Job: press a rubber splash curtain evenly against the round brush deck of a floor scrubber.

The curtain is 2 mm thick and 448 mm across outside once it is on the deck. Above the floor it reaches from 3 to 54 mm, but slits cut it up to 30 mm, and the tongues below that must stay free to fold. M4 screws come from outside at 42 mm height, at 4, 74, 145, 215, 286 and 356 degrees from the rear; lock nuts sit inside the deck. The curtain's ends stand about 8 mm apart at the rear.

Between two screws the rubber must not gape, though only splashing water and folding rubber load it. Expect knocks from kerbs, and wet floors every night. 200 pieces a year; the deburring tumbler takes nothing over 300 mm.

Screws alone would let the rubber gape, since neighbours stand about 275 mm apart round the rim. A steel hoop bridges that distance. I cut it by laser from 2 mm S235, holes included, roll it to 448 mm inside, and paint it against the wet.

It is 18 mm high, from 33 to 51 mm above the floor. That leaves 3 mm over the slits, so the tongues bend below the steel, and 3 mm of rubber above as a soft edge. The screws run along its middle through 4.5 mm holes.

The hoop is open by about 8 mm at the rear, so the screws can draw it tight over rubber slightly thinner or thicker than 2 mm. The round holes set the limit: with the deck's, also 4.5 mm, they give 0.5 mm of play either way, which at the outer screws, 176 degrees from the front, takes up about 0.16 mm of thickness (0.5 / 3.07). That is too little, as 2 mm rubber sheet commonly varies by 0.2 to 0.3 mm: a thick curtain keeps the last screws out, and a thin one leaves the hoop slack. So the hoop's six holes must become slots, 4.5 mm high and 6 mm long, which with the deck's holes give 1.25 mm either way and take up 0.4 mm (1.25 / 3.07). The outer holes lie about 12 mm from its ends, which can't spring away. Flat, the strip is 1.4 m long and won't go into the tumbler, so its cut edges are brushed.

CAD program (build123d, mm):

```python
"""Skirt strap."""

import math
from build123d import *

def sind(angle):
    return math.sin(math.radians(angle))


def cosd(angle):
    return math.cos(math.radians(angle))


def tand(angle):
    return math.tan(math.radians(angle))


AFT = (0, 1, 0)
LEFT = (1, 0, 0)
CLEAR = {3: 3.4, 4: 4.5, 5: 5.5, 6: 6.6, 8: 9}
PAN_R = 222
SKIRT_T = 2
SKIRT_STRAP_Z = 42
SKIRT_STRAP_H = 18
SKIRT_SCREW_ANGLES = (4, 74, 145, 215, 286, 356)  # from the joint at the back
STRAP_T = 2


def facing(point, way, across=None):
    """The plane at a point whose z points that way."""
    return Plane(point, across or (AFT if abs(Vector(way).normalized().X) > 0.99 else Vector(LEFT) - Vector(way) * (Vector(way).X / Vector(way).length ** 2)), way)


def bores(holes, above=2):
    """Drills for holes given as (plane at the mouth, diameter, depth)."""
    return [Solid.make_cylinder(d / 2, depth + above, plane.offset(-depth)) for plane, d, depth in holes]


def skirt_seats(radius, z):
    return [facing((radius * sind(a), radius * cosd(a), z), (sind(a), cosd(a), 0)) for a in SKIRT_SCREW_ANGLES]


radius = PAN_R + SKIRT_T
thickness = STRAP_T
z0 = SKIRT_STRAP_Z - SKIRT_STRAP_H / 2
z1 = SKIRT_STRAP_Z + SKIRT_STRAP_H / 2

with BuildPart(mode=Mode.PRIVATE) as strip:
    with BuildSketch(Plane.XY.offset(z0)):
        Circle(radius + thickness)
        Circle(radius, mode=Mode.SUBTRACT)
        Polygon((0, 0), (300 * tand(1), 300), (-300 * tand(1), 300), align=None, mode=Mode.SUBTRACT)
    extrude(amount=z1 - z0)
    add(bores([(plane, CLEAR[4], thickness + 1) for plane in skirt_seats(radius + thickness, SKIRT_STRAP_Z)]), mode=Mode.SUBTRACT)

result = strip.part
```
